This cover closes the top of a robotic mower and frames its controls. From the lawn under the middle of the drive axle (x forward, y left, z up), five posts carry it: x 24, y ±78, z 266; x 203, y 19, z 244; x 250, y 127, z 238; x 349, y 62, z 226. Each has a 7 mm O-ring seat. A stop button, 40 × 68 mm, is centred on x 229, y 73 and hinged on 5 mm pins at x 197, z 248.5, y 41 and 105. A spring pushes it up with 8.5 N, and its lip must come to rest at x 252.5, z 251.5. Four keys, 11 × 14 mm, stand at x 318, 18 mm apart about y 73, on a silicone pad whose top is at z 241. A turret, 236 mm across and square at its front left corner, stands at x 271, y −94. The shell's mouth, 314 mm wide, runs from the handle at x −71 to x 393; fingers need 55 mm to enter at the handle. Outdoor use; 50,000 a year.

Besides closing the top, the cover has to hold down a sprung button and a soft keypad, so most of its features are underneath. It is an ASA moulding, for sunlight and for volume. Its top is 3 mm thick at the rear, 2.5 mm over the lowered front and 1.9 mm in the field round the button and the keys.

At the rear the top surface ends at x −10, which leaves 61 mm for the fingers. A gap of about 1.3 mm surrounds the turret. In front of the turret, though, the opening runs out through the cover's nose. If it kept to that gap there, it would leave a whisker of the cover's lower edge, some 45 mm long but only 0.4 mm thick and 1.2 mm high, which would not mould soundly.

The button's window has 0.9 mm of play all round, because the button swings. A rib just ahead of the window stops its lip, and two more close the hinge's cradles from above. The spring pushes on the cover all the time, so a frame of ribs leads its force to the two nearest screws and spares the skin.

A collar presses the keypad's edge down, and each key's window clears it by 0.3 mm. The five bosses are 9 mm wide at their ends, enough to cover the O-rings. Their screws come from below, so the top shows none.

The model, in FreeCAD:

```python
"""Top cover."""

import math
import FreeCAD as App
import Part
from FreeCAD import Vector


def pairs(*points):
    """Each point on the left side and on the right."""
    return [(x, side * y, *rest) for x, y, *rest in points for side in (1, -1)]


def whole(half):
    """A closed plan from its left half, which is listed from the tail to the nose."""
    return [*half, *[(x, -y) for x, y in reversed(half) if y]]


TURRET, TURRET_R = (271, -94), 118
WALL = 3
DRAFT = 1
BOSS = 8
PILOT = 3.2
COVER_BASE = [(-42, 0), (-41, 48), (-35, 90), (-12, 120), (40, 136), (100, 146), (160, 151), (230, 153), (290, 151), (331, 146), (362, 129), (381, 100), (389, 55), (390.5, 0)]
COVER_EDGE = [(-10, 0), (-9, 42), (-3, 78), (16, 107), (52, 126), (104, 139), (160, 146), (230, 149), (288, 147), (326, 143), (356, 127), (374, 98), (383, 53), (385, 0)]
COVER_LEVEL, COVER_Z, COVER_BEVEL = (288.5, 0.13), 214.5, 9
PANEL_LINE = [(112, -160), (97, -100), (90, 0), (97, 100), (112, 160)]
COVER_POSTS = [*pairs((24, 78, 266)), (203, 19, 244), (250, 127, 238), (349, 62, 226)]
KEYS_Y, KEY_X, KEY_PITCH, KEY_L, KEY_W = 73, 318, 18, 11, 14
KEYS = [(KEY_X, KEYS_Y + KEY_PITCH * (k - 1.5)) for k in range(4)]
STOP_X = 229
STOP_L = 40
STOP_W = 68
STOP_FRAME, STOP_FRAME_Z = (188, 258, KEYS_Y - 39, KEYS_Y + 39), 244.5  # ribs under the cover
STOP_PIVOT, STOP_PIN, STOP_LIP, CRADLES_Y = (197, 248.5), 5, 254, (KEYS_Y + 32, KEYS_Y - 32)  # the hinge (x, z) under the cover
KEYPAD_Z = 241


def outline(sides, radius, z, inset=0):
    """A rectangle (x0, x1, y0, y1) as a wire at z, its sides moved inward and its corners rounded."""
    x0, x1, y0, y1 = sides
    x0, x1, y0, y1 = x0 + inset, x1 - inset, y0 + inset, y1 - inset
    corners = [Vector(x0, y0, z), Vector(x1, y0, z), Vector(x1, y1, z), Vector(x0, y1, z)]
    if not radius:
        return Part.makePolygon(corners + corners[:1])
    r = max(radius - inset, 0.8)
    arcs = []
    for a, p, b in zip(corners[-1:] + corners, corners, corners[1:] + corners[:1]):
        u, v = (a - p).normalize(), (b - p).normalize()
        arcs.append((p + u * r, p + (u + v) * (r * (1 - math.sqrt(0.5))), p + v * r))
    edges = []
    for arc, following in zip(arcs, arcs[1:] + arcs[:1]):
        edges.append(Part.Arc(*arc).toShape())
        edges.append(Part.LineSegment(arc[2], following[0]).toShape())
    return Part.Wire(edges)


def block(sides, radius, z0, z1, inset=0, draft=DRAFT):
    """A rounded rectangle at z0 that narrows by its draft on the way to z1."""
    start = outline(sides, radius, z0, inset)
    if not draft:
        return Part.Face(start).extrude(Vector(0, 0, z1 - z0))
    end = outline(sides, radius, z1, inset + abs(z1 - z0) * math.tan(math.radians(draft)))
    return Part.makeLoft([start, end], True, True)


def peg(at, root, tip, d, draft=0.5):
    """An upright boss or core pin: d across at its tip, wider at its root."""
    length = abs(tip - root)
    flare = length * math.tan(math.radians(draft))
    return Part.makeCone(d / 2 + flare, d / 2, length, Vector(at[0], at[1], root), Vector(0, 0, math.copysign(1, tip - root)))


def pilot(at, mouth, end, d=PILOT):
    """The cored hole of a thread-forming screw: d across at its mouth."""
    return peg(at, mouth, end, d - 2 * abs(end - mouth) * math.tan(math.radians(0.5)))


def rib(a, b, root, tip, thick=1.6, draft=0.5):
    """An upright rib from a to b: thick at its tip, thicker at its root."""
    way = Vector(b[0] - a[0], b[1] - a[1], 0)
    half = thick / 2 + abs(tip - root) * math.tan(math.radians(draft))
    shape = block((0, way.Length, -half, half), 0, root, tip, draft=draft)
    angle = math.degrees(math.atan2(way.y, way.x))
    return shape.rotated(Vector(0, 0, 0), Vector(0, 0, 1), angle).translated(Vector(a[0], a[1], 0))


def over(level, drop=0, reach=600):
    """All that lies over a level (height at x = 0, fall per mm forward)."""
    height, fall = level
    side = [(-reach, height - drop + fall * reach), (-reach, reach), (reach, reach), (reach, height - drop - fall * reach)]
    points = [Vector(x, -reach, z) for x, z in side]
    return Part.Face(Part.makePolygon(points + points[:1])).extrude(Vector(0, 2 * reach, 0))


def spline(points, start, end, knots):
    """A smooth cubic edge that passes the points at the knots, with the given derivatives at its ends."""
    steps = [b - a for a, b in zip(knots, knots[1:])]
    rows = [(start, 0)]
    for i in range(1, len(steps)):
        h0, h1 = steps[i - 1], steps[i]
        right = (points[i] - points[i - 1]) * (3 * h1 / h0) + (points[i + 1] - points[i]) * (3 * h0 / h1)
        pivot = 2 * (h0 + h1) - h1 * rows[-1][1]
        rows.append(((right - rows[-1][0] * h1) * (1 / pivot), h0 / pivot))
    slopes = [end]
    for value, factor in reversed(rows):
        slopes.append(value - slopes[-1] * factor)
    slopes = slopes[::-1]
    leaving = [p + s * (h / 3) for p, s, h in zip(points, slopes, steps)]
    arriving = [p - s * (h / 3) for p, s, h in zip(points[1:], slopes[1:], steps)]
    inner = [arriving[k] + (arriving[k] - leaving[k]) * (steps[k + 1] / steps[k]) for k in range(len(steps) - 1)]
    poles = [points[0], leaving[0], *inner, arriving[-1], points[-1]]
    curve = Part.BSplineCurve()
    curve.buildFromPolesMultsKnots(poles, [4] + [1] * (len(knots) - 2) + [4], knots, False, 3)
    return curve.toShape()


def ring(half, level, inset, like):
    """A smooth closed plan on a level, in four quarters; like spaces its points, so that the rings of one loft match."""
    points = [Vector(x, y, 0) for x, y in whole(half)]
    guide = [Vector(x, y, 0) for x, y in whole(like)]
    run = [0.0]
    for a, b in zip(guide, guide[1:] + guide[:1]):
        run.append(run[-1] + (b - a).Length / 1000)
    ways = [(p - a).normalize() + (b - p).normalize() for a, p, b in zip(points[-1:] + points, points, points[1:] + points[:1])]
    points = [p + way.cross(Vector(0, 0, 1)).normalize() * inset for p, way in zip(points, ways)]
    points = [Vector(p.x, p.y, level[0] - level[1] * p.x) for p in points]
    loop = Part.BSplineCurve()
    loop.interpolate(Points=points, PeriodicFlag=True, Parameters=run)
    nose, flank = len(half) - 1, len(half) // 2
    stations = [0, flank, nose, 2 * nose - flank, 2 * nose]
    tangents = [loop.getD1(run[k])[1] for k in stations]
    tangents = {k: (own + Vector(-twin.x, twin.y, -twin.z)) * 0.5 for k, own, twin in zip(stations, tangents, tangents[::-1])}  # the same left and right
    closed = points + points[:1]
    return Part.Wire([spline(closed[a:b + 1], tangents[a], tangents[b], run[a:b + 1]) for a, b in zip(stations, stations[1:])])


def banded(*bands):
    """A solid from bands of skin, each lofted through two or three rings; a band starts on the last ring of the one before."""
    skin = [face for rings in bands for face in Part.makeLoft(rings, False, False, False, 8).Faces]
    shell = Part.makeCompound([Part.Face(bands[0][0]), *skin, Part.Face(bands[-1][-1])])
    shell.sewShape()
    solid = Part.makeSolid(shell.Shells[0])
    if not solid.isValid():
        solid.fix(1e-6, 1e-6, 1e-3)
    return solid


def cover_body(depth=0):
    """The dark island inside the shell's mouth, depth under its skin."""
    top, fall = COVER_LEVEL
    rows = [(COVER_BASE, (COVER_Z - 1 - depth, 0), depth), (COVER_EDGE, (top - COVER_BEVEL - depth / 3, fall), depth),
            (COVER_EDGE, (top - 3.6 - 0.7 * depth, fall), 3.6 + 0.7 * depth), (COVER_EDGE, (top - depth, fall), 9 + depth / 3)]
    rings = [ring(*row, COVER_EDGE) for row in rows]
    return banded(rings[:2], rings[1:])


def turret_plan(inset, z):
    """The head seen from above, about its axis: a circle with one square corner."""
    radius = TURRET_R - inset
    r = max(7 - inset, 1.5)
    k = math.sqrt(0.5)
    a, b = Vector(radius, 0, z), Vector(radius, radius - r, z)
    c, d = Vector(radius - r, radius, z), Vector(0, radius, z)
    return Part.Wire([
        Part.LineSegment(a, b).toShape(),
        Part.Arc(b, Vector(radius - r + r * k, radius - r + r * k, z), c).toShape(),
        Part.LineSegment(c, d).toShape(),
        Part.Arc(d, Vector(-radius * k, -radius * k, z), a).toShape(),
    ])


def turret_block(inset, z0, z1, draft=0.5):
    """The head's plan at z0, narrowing on the way to z1."""
    narrowing = abs(z1 - z0) * math.tan(math.radians(draft))
    return Part.makeLoft([turret_plan(inset, z0), turret_plan(inset + narrowing, z1)], True, True)


def turret_opening():
    return turret_block(-1.3, 280, 200).translated(Vector(TURRET[0], TURRET[1], 0))


def stop_outline(inset, z0, z1, draft=DRAFT):
    return block((STOP_X - STOP_L / 2, STOP_X + STOP_L / 2, KEYS_Y - STOP_W / 2, KEYS_Y + STOP_W / 2), 8, z0, z1, inset, draft)


def key_outline(at, inset, z0, z1, draft=DRAFT):
    x, y = at
    return block((x - KEY_L / 2, x + KEY_L / 2, y - KEY_W / 2, y + KEY_W / 2), 2.5, z0, z1, inset, draft)


def keypad_outline(inset, z0, z1, draft=DRAFT):
    return block((KEY_X - 10, KEY_X + 10, KEYS_Y - 2 * KEY_PITCH - 1.5, KEYS_Y + 2 * KEY_PITCH + 1.5), 4, z0, z1, inset, draft)


skin = cover_body(WALL / 2)
part = cover_body().cut(cover_body(WALL))

# the front of the top lies a shallow step lower
line = [Vector(x, y, COVER_Z) for x, y in PANEL_LINE]
panel_curve = Part.BSplineCurve()
panel_curve.interpolate(line)
panel_sides = Part.makePolygon([line[-1], Vector(420, line[-1].y, COVER_Z), Vector(420, line[0].y, COVER_Z), line[0]])
panel = Part.Face(Part.Wire([panel_curve.toShape(), *panel_sides.Edges])).extrude(Vector(0, 0, 90))
part = part.cut(panel.common(over(COVER_LEVEL, 0.5)))
recess = block((STOP_X - 26, KEY_X + 12, KEYS_Y - 40, KEYS_Y + 40), 9, COVER_Z, 300, draft=0)
part = part.cut(recess.common(over(COVER_LEVEL, 1.1)))

# The stop button's window, the pad that its lip rests against, and the ribs that close its cradles
x, z = STOP_PIVOT
ribs = [rib((STOP_LIP - 1.5, KEYS_Y - 20), (STOP_LIP - 1.5, KEYS_Y + 20), 260, z + WALL, 2)]
ribs += [rib((x - 5, y), (x + 5, y), 270, z + STOP_PIN / 2, 2) for y in CRADLES_Y]
part = part.fuse([shape.common(skin) for shape in ribs])
rim = stop_outline(-3.6, COVER_Z + 30, 275, 2).common(over(COVER_LEVEL, 2)).cut(over(COVER_LEVEL, -3))  # the raised rim round the button
part = part.fuse(rim)
part = part.cut(stop_outline(-0.9, z, 275, 0))

# A frame of ribs leads the spring's force to the two nearest screws
frame = block(STOP_FRAME, 4, 270, STOP_FRAME_Z, draft=0.5).cut(block(STOP_FRAME, 4, STOP_FRAME_Z - 1, 270, 1.6, 0.5))
ribs = [rib(p, (p[0], KEYS_Y + math.copysign(38, p[1] - KEYS_Y)), 270, STOP_FRAME_Z, 1.4) for p in COVER_POSTS[2:4]]
part = part.fuse([shape.common(skin) for shape in (frame, *ribs)])

# Collar that keeps the keypad in its groove, and the keys' windows
collar = keypad_outline(-0.2, 255, KEYPAD_Z).cut(keypad_outline(1.6, KEYPAD_Z - 1, 255))
part = part.fuse(collar.common(skin))
part = part.cut([key_outline(p, -0.3, KEYPAD_Z, 260, 0) for p in KEYS])

# Screw bosses that hang from the skin down to the posts that carry it
part = part.fuse([peg(p, p[2] + 40, p[2], BOSS + 1).common(skin) for p in COVER_POSTS])  # wide enough to cover the O-rings
part = part.cut([pilot(p, p[2], COVER_LEVEL[0] - COVER_LEVEL[1] * p[0] - WALL / 2 - 2) for p in COVER_POSTS])

part = part.cut(turret_opening())
# In front the opening runs out through the nose, so that no whisker of the lower edge stays there
nose_x = TURRET[0] + TURRET_R
part = part.cut(block((nose_x - 5, nose_x + 5, TURRET[1], TURRET[1] + TURRET_R - 1), 0, 280, 200, draft=0.5))
part = part.common(over((COVER_Z, 0)))

result = part.removeSplitter()
Part.show(result)
```
